Inside a tracked carrier's hull, the control circuit board lies on an aluminium tray under a deck that is lifted off for service. It needs a cover against dropped tools, stray leads and drips.

Datum: the board's centre, on the tray's surface.
- The board is 110 x 90 mm, and its top is 11.6 mm up.
- Plugs stand along both long edges. Their leads leave sideways over those edges, 38 mm up, and turn upward 75 mm from the centre line.
- Four M5 tapped holes in the tray are free for the cover, at 77 mm along and 30 mm across from the centre, each way.
- A relay stands 104 mm from the centre along the board, and another lead crosses 103 mm up.
- The cover comes off with a hex key from above.
- 100 a year.

Leads leave over both long edges, so those sides stay open and the cover becomes a hat: a roof, two end walls and two feet. That is one laser-cut strip with four bends. I use 1.52 mm 5052 aluminium, which bends without cracking and needs no paint inside the hull.

The room inside is 130 mm long, 10 mm beyond the board at each end, and 56 mm high. That leaves 44 mm above the board for plugs and the bend of the leads, and the roof stays more than 40 mm under the lead that crosses above. The width is 96 mm, so the roof overhangs the board by 3 mm on each side and stops well short of the rising leads.

Each foot is 20 mm long with two 5.5 mm holes over the tray's threads. They lie about 10 mm outside the end wall, which gives a cap screw's head and its key a straight way down.

The model, in CadQuery:

```python
"""Board hood."""

import cadquery as cq

THIN_SHEET = 1.52
CLEAR = {3: 3.4, 4: 4.5, 5: 5.5, 6: 6.6, 8: 9, 10: 11, 12: 13.5, 16: 17.5}
HOOD_LONG, HOOD_WIDE, HOOD_HIGH, HOOD_FOOT = 130, 96, 56, 20
HOOD_SCREWS = (HOOD_LONG + HOOD_FOOT + 4, 60)


def hat(long, high, foot):
    """The inner line of a hat section that stands on z = 0."""
    return ((-long / 2 - foot, 0), (-long / 2, 0), (-long / 2, high), (long / 2, high), (long / 2, 0), (long / 2 + foot, 0))


THIN_BEND = 2
HOOD_LINE = hat(HOOD_LONG, HOOD_HIGH, HOOD_FOOT)
HOOD_OUTER = [
    (x, z + THIN_SHEET)
    for x, z in hat(HOOD_LONG + 2 * THIN_SHEET, HOOD_HIGH, HOOD_FOOT - THIN_SHEET)
]
BENDS = "|Y and (not <X) and (not >X)"

hood = (
    cq.Workplane("XZ", origin=(0, HOOD_WIDE / 2, 0))
    .polyline([*HOOD_LINE, *HOOD_OUTER[::-1]])
    .close()
    .extrude(HOOD_WIDE)
)

# inside, then outside of the bends
hood = hood.edges(BENDS).edges(">>Z[1] or >>Z[-2]").fillet(THIN_BEND)
hood = hood.edges(BENDS).edges("<Z or >Z").fillet(THIN_BEND + THIN_SHEET)

# screw holes in the feet
hood = (
    hood.copyWorkplane(cq.Workplane("XY"))
    .rarray(*HOOD_SCREWS, 2, 2)
    .circle(CLEAR[5] / 2)
    .cutBlind(THIN_SHEET)
)

result = hood
```
